The lower half of a bench meat grinder's housing carries the whole machine, 38 kg. 3,000 a year.

Datum: the housing's front face, the centreline, and the underside of the floor.
- A 13.5 kg motor stands on the floor on four feet tapped M8, 125 mm apart across, 155.5 and 255.5 mm behind the face. Its centre of mass is 220 mm behind.
- An oil drain plug, M10, faces down on the centreline, 74.5 mm behind.
- End panels carry M6 nuts inside both side walls, 14 and 326 mm behind, 96 mm up.
- The cover above is 206 mm wide and 340 mm long; its lower edge is 132.3 mm up.
- Four rubber feet, 35 mm across with M5 screws, go underneath.
- It must not tip under a 200 N push 107 mm ahead, plus 8 kg overhanging 150 mm.
- A bowl 350 mm across stands centred 245 mm ahead.
- Meat juice, fat, daily wiping.

The base has to hold a motor, meet a cover and stay upright under a push that falls ahead of the housing. I fold it from one piece of 1.5 mm 304 sheet, laser cut and bent on a press brake. That needs no press tool, and the floor has no seam.

The floor runs on as a toe 83 mm ahead of the face, and the front feet sit 31 mm ahead. The push then tips with 200 N × 76 mm = 15 N m and the overhang with 9; the motor's 132 N at 251 mm holds down 33.

The bowl's back edge comes to 70 mm, inside the toe, so an arc 25 mm deep is cut from its front edge, leaving 12 mm. The toe keeps low side walls, which stiffen it.

The side holes are 8 mm for M6 bolts, to take up the scatter of the bends. A 16 mm hole gives access to the drain plug.

CAD program (OpenSCAD, mm):

```openscad
// Base. x runs forward from the housing's front face, y from the centreline, z up from the bench, 15 mm below the floor's underside.

$fn = 96;
eps = 0.01;

T = 1.5; // sheet
LENGTH = 340;
WIDTH = 206;
FOOT_H = 15;
SEAM_Z = 147;
BASE_R = 3;
// the base's walls step out
JOG = 6;
JOG_LOW = 77;
JOG_HIGH = 92;
TOE = 83;
SCALLOP = 25;
TOE_SIDE = [[0, SEAM_Z], [13, 57], [TOE, 37], [TOE, FOOT_H]];
TOE_RADII = [14, 16];
FEET = [for (x = [-294, 31], y = [-84, 84]) [x, y]];
BOLT_INSET = 14;
BOLT_LOW = 111;
BOLT_XS = [BOLT_INSET - LENGTH, -BOLT_INSET];
SIDE_HOLE = 8;
MOTOR_FACE = -105.5;
MOTOR_FEET = [for (x = [50, 150], y = [-62.5, 62.5]) [MOTOR_FACE - x, y]]; // feet at IEC 80 spacing, tapped M8
DRAIN_X = -74.5;
DRAIN_HOLE = 16;
TRIM = 10; // the folded tube runs this far past the seam, where the side profile opens it

// Arc of radius r that rounds the corner p between a and b.
function fillet(a, p, b, r) =
    let (
        u = (a - p) / norm(a - p),
        v = (b - p) / norm(b - p),
        half = acos(u * v) / 2,
        c = p + (u + v) / norm(u + v) * r / sin(half),
        start = p + u * r / tan(half) - c,
        from = atan2(start[1], start[0]),
        sweep = sign(cross(p - a, b - p)) * (180 - 2 * half),
        n = ceil($fn * abs(sweep) / 360)
    )
    [for (i = [0 : n]) c + r * [cos(from + sweep * i / n), sin(from + sweep * i / n)]];

function both_sides(half) =
    concat(half, [for (i = [len(half) - 1 : -1 : 0]) [-half[i][0], half[i][1]]]);

// A closed outline with all its corners rounded, inner and outer.
module rounded(points, r) {
    offset(r = -r) offset(delta = r)
        offset(r = r) offset(delta = -r)
            polygon(points);
}

// A bent sheet about its closed middle line, along the base's length.
module folded(points, r, t = T) {
    translate([-LENGTH - eps, 0, 0])
        rotate([90, 0, 90])
            linear_extrude(LENGTH + TOE + 2 * eps)
                difference() {
                    offset(delta = t / 2) rounded(points, r + t / 2);
                    offset(delta = -t / 2) rounded(points, r + t / 2);
                }
}

BASE_WALL = [
    [(WIDTH - T) / 2, SEAM_Z + TRIM],
    [(WIDTH - T) / 2, JOG_HIGH],
    [(WIDTH - T) / 2 + JOG, JOG_LOW],
    [(WIDTH - T) / 2 + JOG, FOOT_H + T / 2]
];
SCALLOP_W = WIDTH / 2 + JOG - 12;
SCALLOP_R = (SCALLOP_W * SCALLOP_W + SCALLOP * SCALLOP) / (2 * SCALLOP);

module base_side() {
    rotate([90, 0, 0])
        linear_extrude(2 * WIDTH, center = true)
            difference() {
                polygon(concat(
                    [[-LENGTH, SEAM_Z], [-LENGTH, FOOT_H - eps], [TOE, FOOT_H - eps]],
                    [for (i = [2, 1])
                        each fillet(TOE_SIDE[i + 1], TOE_SIDE[i], TOE_SIDE[i - 1], TOE_RADII[i - 1])],
                    [TOE_SIDE[0]]
                ));
                for (x = BOLT_XS)
                    translate([x, BOLT_LOW]) circle(d = SIDE_HOLE);
            }
}

module base_floor_cuts() {
    translate([0, 0, FOOT_H - eps])
        linear_extrude(T + 2 * eps) {
            translate([TOE - SCALLOP + SCALLOP_R, 0]) circle(r = SCALLOP_R, $fn = 720);
            for (p = FEET)
                translate(p) circle(d = 5.5);
            for (p = MOTOR_FEET)
                translate(p) circle(d = 9);
            translate([DRAIN_X, 0]) circle(d = DRAIN_HOLE);
        }
}

difference() {
    intersection() {
        folded(both_sides(BASE_WALL), BASE_R);
        base_side();
    }
    base_floor_cuts();
}
```
